A driverless truck steers by turning its whole drive gearbox about a vertical axis. This part turns the gearbox and joins it to the bearing above.

Heights count from the gearbox's top face.

- The gearbox has a 170 mm spigot, 5 mm high, and eight M8 threads on a 187 mm circle.
- The bearing's outer ring is 210 mm across and 25 mm high, with its underside at 12 mm. Its screws pass down into the gearbox.
- The steering pinion has 20 teeth of module 2.5, 20°, on an axis 150 mm away. It reaches from 8 to 36 mm.
- Three proximity switches of 2 mm range look down from 35 mm, on a 228 mm circle, 90° apart. They must tell straight ahead and both 90° limits.
- Torque: 600 N m at peak. Wheel load: about 5 kN.
- Walls stand 150 mm from the axis.
- 200 a year.

The centre distance settles the gear: 150 mm with 20 teeth of module 2.5 leaves 100 teeth, 255 mm over the tips. At 600 N m the tooth force is 600 / 0.125 = 4.8 kN. On 25 mm of face with a form factor of 0.45, that bends the tooth with about 170 MPa. C45 bears this, and its teeth can be induction-hardened against wear.

The blank is turned from thick-walled tube and then hobbed. The 170 mm bore and the 210 mm seat are ground after hardening, because they hold gearbox and bearing on one axis. The seat's floor is 12 mm thick and lies flat on the gearbox, so the wheel load only presses on it.

Below the teeth the ring steps in to 236 mm, since the pinion reaches 1 mm lower than they do.

The rim ends at 34 mm, 1 mm under the switches. A single 10 mm hole in it makes each switch drop out in turn.

CAD program (build123d, mm):

```python
"""Ring gear."""

from math import atan2, cos, radians, sin, sqrt, tan
from build123d import *

CLEAR = {3: 3.4, 4: 4.5, 5: 5.5, 6: 6.6, 8: 9, 10: 11, 12: 13.5, 14: 15.5, 16: 17.5}
BREAK = 0.5
UP = (0, 0, 1)
DOWN = (0, 0, -1)


def length_of(steps):
    return sum(step[1] for step in steps)


RING_GEAR = [(236, 9), (255, 25)], [(170, 12), (210, 22)]
MODULE = 2.5
RING_TEETH = 100
BACKLASH = 0.2
SLEW_OUTER = (187, 8, 22.5)
STEER_SWITCHES = (228, 4, -135)


def ring(diameter, count, first, centre=(0, 0)):
    """Points of a bolt circle."""
    return [(centre[0] + diameter / 2 * cos(radians(first + 360 * k / count)), centre[1] + diameter / 2 * sin(radians(first + 360 * k / count))) for k in range(count)]


def turn_at(points, k):
    """The angle by which a polyline turns at its corner k, in radians, left positive."""
    a, b, c = (Vector(*points[(k + i) % len(points)][:2]) for i in (-1, 0, 1))
    return atan2((b - a).cross(c - b).Z, (b - a).dot(c - b))


def path(points, closed=True):
    """Lines through the points; a third number rounds that corner."""
    spots = []
    for k, p in enumerate(points):
        here = Vector(*p[:2])
        if len(p) > 2 and p[2] > 0:
            back, on = ((Vector(*points[(k + i) % len(points)][:2]) - here).normalized() for i in (-1, 1))
            half = abs(turn_at(points, k)) / 2
            spots.append((here + back * p[2] * tan(half), here + (back + on).normalized() * p[2] * (1 / cos(half) - 1), here + on * p[2] * tan(half)))
        else:
            spots.append((here,))
    edges = []
    for k, spot in enumerate(spots):
        if len(spot) == 3:
            edges.append(Edge.make_three_point_arc(*spot))
        following = spots[(k + 1) % len(spots)][0]
        if (closed or k + 1 < len(spots)) and (following - spot[-1]).length > 1e-6:
            edges.append(Edge.make_line(spot[-1], following))
    return edges


def area(points):
    face = Face(Wire(path(points)))
    return face if face.normal_at().Z > 0 else -face


def aim(at, way):
    """The place of a piece whose z axis points that way."""
    return Location(Plane(origin=at, z_dir=way))


def rod(diameter, at, way, length, mode=Mode.ADD):
    with Locations(aim(at, way)):
        Cylinder(diameter / 2, length, align=(Align.CENTER, Align.CENTER, Align.MIN), mode=mode)


def cone(first, last, at, way, length, mode=Mode.ADD):
    with Locations(aim(at, way)):
        Cone(first / 2, last / 2, length, align=(Align.CENTER, Align.CENTER, Align.MIN), mode=mode)


def drill(diameter, at, way, depth):
    rod(diameter, at, way, depth, Mode.SUBTRACT)


def blind(diameter, at, way, depth):
    """A drilled hole that ends in the drill's point."""
    drill(diameter, at, way, depth)
    cone(diameter, 0, Vector(at) + Vector(way) * depth, way, 0.3 * diameter, Mode.SUBTRACT)


def turned_line(steps, out, start=0):
    """(r, z) along the outside (1) or the bore (-1) of a turned piece, with lead-ins on its ends and shoulders but not at grooves or cones."""
    points, z = [], start
    for k, (diameter, length, *second) in enumerate(steps):
        r = diameter / 2
        for end, near, beyond, way in () if second else ((z, k - 1, k - 2, 1), (z + length, k + 1, k + 2, -1)):
            free = not 0 <= near < len(steps)
            lower = free or out * steps[near][0] < out * diameter - 2 * BREAK
            groove = not free and 0 <= beyond < len(steps) and out * steps[beyond][0] > out * steps[near][0]
            points += [(r - out * BREAK, end), (r, end + way * BREAK)][::way] if lower and not groove else [(r, end)]
        z += length
        points += [(d / 2, z) for d in second]
    return points


def half_section(outside, bore=(), start=0):
    inside = turned_line(bore, -1, start)[::-1] if bore else [(0, start + length_of(outside)), (0, start)]
    return Plane.XZ * area(turned_line(outside, 1, start) + inside)


def gear_outline(teeth):
    """An involute spur gear, 20 degrees, with a tooth on +x."""
    pitch, angle = MODULE * teeth / 2, radians(20)
    base, root, tip = pitch * cos(angle), pitch - 1.25 * MODULE, pitch + MODULE
    involute = lambda r: sqrt(r * r - base * base) / base - atan2(sqrt(r * r - base * base), base)
    half = lambda r: radians(90) / teeth - BACKLASH / 4 / pitch + involute(pitch) - involute(max(r, base))
    at = lambda r, a: Vector(r * cos(a), r * sin(a))
    low, step, edges = max(root, base), radians(360) / teeth, []
    for k in range(teeth):
        rise, fall = ([at(r, k * step + s * half(r)) for r in (low, (low + tip) / 2, tip)[::-s]] for s in (-1, 1))
        gap = [at(root, k * step + half(root)), at(root, (k + 1) * step - half(root))]
        edges += [Edge.make_three_point_arc(*rise), Edge.make_line(rise[-1], fall[0]), Edge.make_three_point_arc(*fall), Edge.make_line(*gap)]
        if low > root:
            edges += [Edge.make_line(fall[-1], gap[0]), Edge.make_line(at(root, k * step - half(root)), rise[0])]
    return Face(Wire(edges))


with BuildPart() as part:
    extrude(Pos(0, 0, RING_GEAR[0][0][1]) * gear_outline(RING_TEETH), RING_GEAR[0][1][1], dir=UP)
    rod(RING_GEAR[0][0][0], (0, 0, 0), UP, RING_GEAR[0][0][1])
    revolve(half_section(*RING_GEAR), Axis.Z, mode=Mode.INTERSECT)
    for x, y in ring(*SLEW_OUTER):
        drill(CLEAR[8], (x, y, 0), UP, 12)
    blind(10, (*ring(*STEER_SWITCHES)[1], 34), DOWN, 5)  # the mark that the steering switches read

result = part.part
```
